Wheel for a 155 g toy car, pushed on by children without tools. Distances are from the car's middle, along the axle.

The axle is a plain 2 mm steel rod, chamfered 0.3 mm, ending at 45 mm. Inboard, a loose sleeve 4 mm across ends at 39 mm when pushed against its bearing; leave it 0.5 mm of play, set without measuring. The rod's end should be covered.

A soft tyre, 27 mm outside and 8 wide, is stretched on by hand from the outer side and occupies 40 to 48 mm. Its bore is 19.1 mm, with a 21.1 mm counterbore over the inner 2.5 mm; it wants about 0.5 mm of stretch and a stop. Nothing may stand beyond 50 mm.

The driven axle delivers up to 7 mN m, at worst all to one wheel. Make 200,000 a year.

Polypropylene, injection moulded, gives a light wheel that can be pushed onto a bare rod. The blind bore ends at 45 mm. Pushing the wheel until the axle stops on that floor puts the hub's inner face at 39.5 mm, which sets the sleeve's 0.5 mm of play and covers the rod's end.

The bore slides at 2.04 mm, and a 1.94 mm land, 1.2 long, grips near its floor. I expect about 38 N to push it home. Its hold against 7 mN m is to be tested.

The rim is 19.6 mm across, 0.5 more than the tyre's bore. A flange of 21.6 mm, 1 mm wide, stops the tyre at its counterbore. The barrel's wall is 1.2 mm, and it ends at 48.2 mm.

Five spokes, 3.4 mm wide and 2.2 thick, fork into the rim. A flute 0.7 mm deep along each thins it towards the thickness of the barrel.

The model, in FreeCAD:

```python
"""Wheel. z runs outward along the axle from the tyre's inner face, which is 40 mm from the car's middle."""

import math
import FreeCAD as App
import Part
from FreeCAD import Vector

SLIDE_D, RAMP_L = 2.04, 0.2  # the bore that keeps the hub square on the axle, and its ramp to the land
PRESS_D, PRESS_L = 1.94, 1.2  # the land that grips the axle
LEAD_IN = 0.3
DRAFT = 1
SHEET_T = 0.8
EAR_Y = 30.2
AXLE_L = 90
SPACER_L = 8
AXLE_FLOAT = 0.5  # to each side
WHEEL_Y = 40
WHEEL_D, WHEEL_W, WHEEL_WALL = 19.6, 8.2, 1.2
FLANGE_D, FLANGE_Z, FLANGE_T = 21.6, 1.5, 1  # the tyre is stretched on against it
BOSS_D, BOSS_END = 4.6, EAR_Y + SHEET_T + SPACER_L + AXLE_FLOAT - WHEEL_Y
SPOKES, SPOKE_W, SPOKE_BACK, SPOKE_FACE = 5, 3.4, 5.2, 7.4
FORK_R, FORK_ANGLE, WINDOW_R = 6.6, 45, 0.8
FLUTE_W, FLUTE_DEPTH = 1.5, 0.7
CAP_D, CAP_H, CAP_R, STUD_D, STUD_R, LIP_R = 1.8, 1, 0.6, 0.8, 1.8, 0.45
Z = Vector(0, 0, 1)


def socket_outline(depth, d, land):
    """The side of a bore that takes a rod's end, from its mouth at z = 0: lead-in, sliding bore, and the land, which ends at the rod's chamfer."""
    grip = depth - LEAD_IN - land
    return [(SLIDE_D / 2 + LEAD_IN, 0), (SLIDE_D / 2, LEAD_IN), (SLIDE_D / 2, grip - RAMP_L), (d / 2, grip), (d / 2, depth - LEAD_IN)]


def taper(length, draft=DRAFT):
    return length * math.tan(math.radians(draft))


def forked_spoke(width):
    """A spoke along +x that flares into the rim."""
    flare = WHEEL_D / 2 - FORK_R
    tip = width / 2 + flare * math.tan(math.radians(FORK_ANGLE))
    return [(0, -width / 2), (FORK_R, -width / 2), (WHEEL_D / 2, -tip), (WHEEL_D / 2, tip), (FORK_R, width / 2), (0, width / 2)]


def window_outline():
    """The gap between the spoke along +x and the next one."""
    step = 2 * math.pi / SPOKES
    flank = forked_spoke(SPOKE_W)[3:5]
    mirrored = [(x * math.cos(step) + y * math.sin(step), x * math.sin(step) - y * math.cos(step)) for x, y in flank]
    return [(SPOKE_W / 2 / math.tan(step / 2), SPOKE_W / 2), *flank[::-1], *mirrored]


def window_wire(z, inset):
    """The window's outline with round corners, moved inwards by inset."""
    points = [Vector(x, y, z) for x, y in window_outline()]
    normals = [(b - a).normalize().cross(Z) for a, b in zip(points, points[1:] + points[:1])]
    r = WINDOW_R - inset
    corners = []
    for i, point in enumerate(points):
        before, after = normals[i - 1], normals[i]
        centre = point - (before + after) * (WINDOW_R / (1 + before.dot(after)))
        middle = (before + after).normalize()
        corners.append((centre + before * r, centre + middle * r, centre + after * r))
    edges = []
    for corner, following in zip(corners, corners[1:] + corners[:1]):
        edges.append(Part.Arc(*corner).toShape())
        edges.append(Part.LineSegment(corner[2], following[0]).toShape())
    return Part.Wire(edges)


def polar(shape):
    """One copy of the shape per spoke."""
    return [shape.rotated(Vector(0, 0, 0), Z, i * 360 / SPOKES) for i in range(SPOKES)]


def revolved(outline):
    """The solid of revolution about z of an outline of (radius, z) points."""
    points = [Vector(r, 0, z) for r, z in outline]
    face = Part.Face(Part.makePolygon(points + points[:1]))
    return face.revolve(Vector(0, 0, 0), Z, 360)


outer, inner, seat = WHEEL_D / 2, WHEEL_D / 2 - WHEEL_WALL, FLANGE_Z + FLANGE_T

disc = Part.makeCylinder(inner + WHEEL_WALL / 2, SPOKE_FACE - SPOKE_BACK, Vector(0, 0, SPOKE_BACK))
window = Part.makeLoft([window_wire(SPOKE_FACE, 0), window_wire(SPOKE_BACK, taper(SPOKE_FACE - SPOKE_BACK))], True, True)
spokes = disc.cut(polar(window))

flute_points = [Vector(x, y, SPOKE_FACE) for x, y in forked_spoke(FLUTE_W)]
flute = Part.Face(Part.makePolygon(flute_points + flute_points[:1])).extrude(Vector(0, 0, -FLUTE_DEPTH))
spokes = spokes.cut(polar(flute))

barrel = revolved([(inner + taper(SPOKE_BACK - FLANGE_Z), FLANGE_Z), (FLANGE_D / 2, FLANGE_Z), (FLANGE_D / 2, seat),
                   (outer + taper(WHEEL_W - seat), seat), (outer, WHEEL_W),
                   (inner + taper(WHEEL_W - SPOKE_BACK), WHEEL_W), (inner, SPOKE_BACK)])
barrel = barrel.makeFillet(LIP_R, [e for e in barrel.Edges if e.CenterOfMass.z > WHEEL_W - 0.01])

floor = AXLE_L / 2 - WHEEL_Y  # the axle's end stops on it
bore = [(r, BOSS_END + z) for r, z in socket_outline(floor - BOSS_END, PRESS_D, PRESS_L)]
boss = revolved([(BOSS_D / 2 - taper(SPOKE_BACK - BOSS_END), BOSS_END), (BOSS_D / 2, SPOKE_BACK), (0, SPOKE_BACK), (0, floor),
                 (PRESS_D / 2, floor), *bore[::-1]])

flute_floor = SPOKE_FACE - FLUTE_DEPTH
cap = Part.makeCylinder(CAP_D / 2, CAP_H, Vector(0, 0, flute_floor))
cap = cap.makeFillet(CAP_R, [e for e in cap.Edges if e.CenterOfMass.z > flute_floor + CAP_H - 0.01])
stud = Part.makeCylinder(STUD_D / 2, FLUTE_DEPTH / 2, Vector(STUD_R, 0, flute_floor))

result = spokes.multiFuse([barrel, boss, cap, *polar(stud)]).removeSplitter()
Part.show(result)
```
